Six joints in a small claw each need a bearing between two overlapping aluminium plates, so 12,000 bearings a year.

Measure from the rear face of the rear plate. That plate is 2 mm thick and has a 6.5 mm hole, reamed H7. A steel pin, fixed in the front plate, passes back through the joint. Its running diameter is 4.97 mm. The length between the front plate and the pin's 7 mm head is 4.1 mm. The bearing must keep the front plate about 0.85 mm clear of the rear one, and leave about 0.1 mm of end play.

The joint swings up to 74° and carries 300 N across the pin at worst. It is greased once, at assembly, and then lives in classroom dust. Neither plate may rub on the pin or on the other plate. Nobody should have to adjust anything.

A 2 mm plate is a poor bearing by itself, so the bush extends beyond it on both sides. It is turned from C360 brass, which runs well on steel and cuts fast. Seat and bore are made in one chucking, so they are concentric.

The length of 4 mm is a 1.2 mm flange, 2 mm in the plate and a 0.8 mm nose. Against the pin's 4.1 mm, that leaves 0.1 mm of end play whatever the sheet measures. The nose keeps the plates apart. The 7.5 mm flange stops the bush at the right depth.

The seat is drawn at 6.53 mm and held to 6.519 to 6.534 mm, tight in any H7 hole (6.500 to 6.515 mm), with a short taper to start it. The bore is 5 mm, with a 0.3 mm countersink where the pin enters. Pressing the bush in closes the bore by up to about 0.02 mm, so it is reamed to 5 mm H7 afterwards, before the pin goes in. Pressure at worst is 300 / (5 × 3.7) = 16 MPa, and the play of 0.03 to 0.042 mm, by where the bore falls in H7, lets the joint cock about 0.46° to 0.65°.

The part in build123d (millimetres):

```python
"""Pivot bush. z = 0 is the flange's rear end, 1.2 mm behind the rear plate's rear face; z points forward."""

from build123d import *

T = 2  # every plate
PRESS_FIT = 0.03
LEAD_IN, PRESS_LEAD = 0.3, 0.15  # a pressed end tapers by the second over the first
BUSH_BORE, BUSH_SEAT, BUSH_NOSE = 5, 6.5, 0.8  # the nose keeps the plates apart
FLANGE_D, FLANGE_H = 7.5, 1.2
BUSH_H = FLANGE_H + T + BUSH_NOSE
LOW = (Align.CENTER, Align.CENTER, Align.MIN)


def taper_end(body):
    """The lead-in of a press fit, on the top of a round body."""
    end = body.faces().sort_by(Axis.Z)[-1]
    chamfer(end.edges(), PRESS_LEAD, LEAD_IN, reference=end)


bore = BUSH_BORE
seat = BUSH_SEAT
flange_d = FLANGE_D
flange_h = FLANGE_H
length = BUSH_H

with BuildPart() as body:
    Cylinder(flange_d / 2, flange_h, align=LOW)
    Cylinder((seat + PRESS_FIT) / 2, length, align=LOW)
    taper_end(body)
    with Locations(Rot(180, 0, 0)):
        CounterSinkHole(bore / 2, bore / 2 + LEAD_IN, counter_sink_angle=90)

result = body.part
```
